Under a robot vehicle's frame hangs a box that anchors the suspension and houses the brake unit. This is its end wall; the same part should close the front and the rear.

Datum: middle of the lower edge.
- Frame rails, 30 wide, rest on the wall 255 up, centred 135 to each side.
- Between the walls runs a U-shaped trough of 2 mm sheet, 510 wide outside, flush with the lower edge.
- Rear wall: brackets 40 wide and 30 high are welded on 230 to each side, 15 and 115 up. Each pushes or pulls square to the wall with up to 3200 N, upper against lower.
- Front wall: the same brackets 125 to each side and a 30 mm square tube in the middle, all 15 up.
- Brake parts up to 110 high and 205 long must pass through; they can be lifted 100 inside.
- 200 a year.

The outline follows from the neighbours: 510 wide to cover the trough, 255 high to reach the rails. My choices are the thickness and the opening.

The link brackets load the plate square to its face, the direction in which sheet is weakest. I make it 4 mm thick; at 2 mm, like the trough, it would bend eight times as far. The outer brackets sit 25 mm from the trough's side sheets, which back them up. Bending round the upper pair is still the thing to test.

The opening is 340 x 150, from 64.5 to 214.5 mm up. That passes the brake parts once they are lifted, leaves a solid band below for every low bracket, and keeps 85 mm beside it for the outer ones. Its corners have a 30 mm radius to spread the stress. It also takes out about 1.6 kg.

S235, laser-cut flat with no bends, welds straight to tube and sheet.

The part in build123d (millimetres):

```python
"""Box wall."""

from functools import cache
from build123d import *

TUBE = 30
RAIL_Z = 465
FRAME_UNDER = RAIL_Z - TUBE / 2
BOX_Y = 255
BOX_Z = 195
BOX_WALL_T = 4
BOX_T = 2


@cache
def make_box_wall():
    height = FRAME_UNDER - BOX_Z
    with BuildPart() as wall:
        with BuildSketch():
            with Locations((0, height / 2)):
                RectangleRounded(2 * BOX_Y, height, 2 * BOX_T)
            with Locations((0, height / 2 + 12)):
                RectangleRounded(340, 150, 30, mode=Mode.SUBTRACT)
        extrude(amount=BOX_WALL_T / 2, both=True)
    return wall.part


result = make_box_wall()
```
